This spring joins a stiff driven beam to the bowl of a vibratory feeder, and takes most of the bowl's movement. Take y along the spring from the middle of the lower screws, and x outward from the bowl's axis, which is 142 mm away.

Requirements:
- Two M10 screws, 36 mm apart across x, at y = 0 and again at y = 62.
- Clamping bars 68 mm wide and 24 mm long, centred on each pair, grip both ends. Soft aluminium shims of the same width and length, 0.91 mm thick, lie against both faces of the spring.
- The upper end moves square to the spring's face without tilting: ±0.31 mm at x = 0, ±0.38 at x = 34 and ±0.24 at x = -34, because the bowl turns.
- Stiffness in that direction: about 4,000 N/mm.
- Some 700 million strokes a year, in dry air.
- 360 springs a year.

Between the clamps 38 mm is free. A leaf of spring steel 68 wide and 2.66 thick would give 12EI/L³ = 4,800 N/mm, too stiff. A rounded notch, 30 mm long and 24 deep, leaves a waist of 44 mm and brings it to about 4,000. I cut it into the inner edge, where the movement is least, and it lets the leaf twist. It stops 4 mm short of each clamp, where the bending is greatest.

The outer edge is the worst place: 3 × 206,000 × 2.66 × 0.38 / 38² = about 435 N/mm², against 460 that I allow for a smooth edge between soft shims. Bare steel clamps would fret the spring just there, and it would crack sooner. A laser leaves a brittle skin that would crack well before that. So the blank is laser cut oversize from hardened strip, milled all round, and tumbled to round its edges. The corners have 2 mm radii, and the four holes are 11 mm.

The part in CadQuery (millimetres):

```python
"""Leaf spring."""

import cadquery as cq

CLEARANCE = {4: 4.5, 5: 5.5, 8: 9, 10: 11}  # ISO 273 medium
SPRING_W, SPRING_END, SPRING_HOLE_PITCH = 68, 12, 36
LEAF_SPAN = 62
LEAF_T = 2.66
SPRING_CORNER = 2
LEAF_WAIST, LEAF_NOTCH_W = 44, 30  # tunes the drive to about 120 Hz with a bare bowl, 95 Hz tooled


def spring_bar(thickness, span=0, hole=CLEARANCE[10], corner=0):
    """A plate as wide as the springs, with a pair of holes at y = 0 and another at the span."""
    bar = (
        cq.Workplane("XY", origin=(0, span / 2, 0))
        .rect(SPRING_W, span + 2 * SPRING_END)
        .extrude(thickness)
    )
    if corner:
        bar = bar.edges("|Z").fillet(corner)
    return (
        bar.faces(">Z")
        .workplane(origin=(0, span / 2, 0))
        .rarray(SPRING_HOLE_PITCH, span or 1, 2, 2 if span else 1)
        .hole(hole)
    )


# the notch in the inner edge lets the leaf twist
notch = (
    cq.Workplane("XY", origin=(-SPRING_W / 2, LEAF_SPAN / 2, 0))
    .slot2D(2 * (SPRING_W - LEAF_WAIST), LEAF_NOTCH_W)
    .extrude(LEAF_T)
)
leaf = spring_bar(LEAF_T, LEAF_SPAN, corner=SPRING_CORNER).cut(notch)

result = leaf
```
